This frame closes the top of a coolant tank 1000 mm long, carries its loose and screwed lids, and ties the tank to a conveyor casing that rises through it. Take x from the casing's middle and y from the tank's front. The tank's side rims end at x = -388 and 264; the casing is 424 mm wide and fills the space behind y = 641. A hose needs the corner x < -222, y < 85 open. Lids meet along x = -213 and 59, where x < 59 also along y = 328, and where x > 212 along y = 637. Through the frame must pass a pump 134 mm across at (-83, 120), a level probe 16 mm across at (140, 290), a sieve at x -185 to 35, y 344 to 374, and a basket at x -366 to -236, y 580 to 980. M5 screws hold the pump's lid at (-203, 150) and (-203, 280), in weld nuts under the frame. Coolant drips on it; 200 a year.

One flat sheet does the whole job: S235, 3 mm, laser-cut in one piece, then welded to rims, front wall and casing. Cut from one blank, all openings are true to each other, which separate strips welded together would not be.

The outline fits between the rims, runs round the casing in a slot 424 mm wide, and leaves the hose's corner out. Five windows take up the rest. What remains between them are webs 30 to 46 mm wide, placed under the seams so that neighbouring lids share one support.

The basket's window is 138 mm wide and gives 4 mm on each side for lifting it straight out. The sieve has 9 mm or more at its ends. Window corners have a radius of 10 mm, which spares the webs sharp notches. Two holes of 5.5 mm take the pump lid's screws.

The model, in FreeCAD:

```python
"""Tank deck. The frame under the lids, which ties the tank to the incline."""

import math
import FreeCAD as App
import Part
from FreeCAD import Vector

CLEAR = {4: 4.5, 5: 5.5, 6: 6.6, 8: 9, 10: 11}  # clearance holes by the screw's size, ISO 273
SHEET = 3
WINDOW_R = 10
HALF = 212  # half of the width outside
BASE_Z = 140  # underside of the trough
INCLINE = 60
FOOT_Y = 772  # where the undersides of trough and incline meet
TANK_X, TANK_L, TANK_Z = (-412, 288), 1000, (BASE_Z - SHEET, 367)
RIM = 24
DECK_WINDOWS = [(x, y) for x, spans in (((90, 240), [(40, 610)]), ((-195, 44), [(20, 313), (343, 610)]), ((-370, -232), [(200, 313), (343, 985)])) for y in spans]
PUMP_LID_SCREWS = [(-203, 150), (-203, 280)]
HOSE_GAP = (-222, 85)  # the tank's far front corner is open up to here


def window(x, y):
    """A block through the sheet with rounded upright edges."""
    block = Part.makeBox(x[1] - x[0], y[1] - y[0], SHEET, Vector(x[0], y[0], -SHEET))
    upright = [e for e in block.Edges if abs(e.BoundBox.ZLength - SHEET) < 0.01]
    return block.makeFillet(WINDOW_R, upright)


far, near = TANK_X[0] + RIM, TANK_X[1] - RIM
incline = FOOT_Y - (TANK_Z[1] - BASE_Z) / math.tan(math.radians(INCLINE))
points = [(HOSE_GAP[0], 0), (near, 0), (near, TANK_L), (HALF, TANK_L), (HALF, incline), (-HALF, incline), (-HALF, TANK_L), (far, TANK_L), (far, HOSE_GAP[1]), HOSE_GAP]
outline = Part.makePolygon([Vector(x, y, -SHEET) for x, y in points + points[:1]])
deck = Part.Face(outline).extrude(Vector(0, 0, SHEET))

cuts = [window(x, y) for x, y in DECK_WINDOWS]
cuts += [Part.makeCylinder(CLEAR[5] / 2, SHEET, Vector(x, y, -SHEET)) for x, y in PUMP_LID_SCREWS]
deck = deck.cut(cuts)

result = deck
Part.show(result)
```
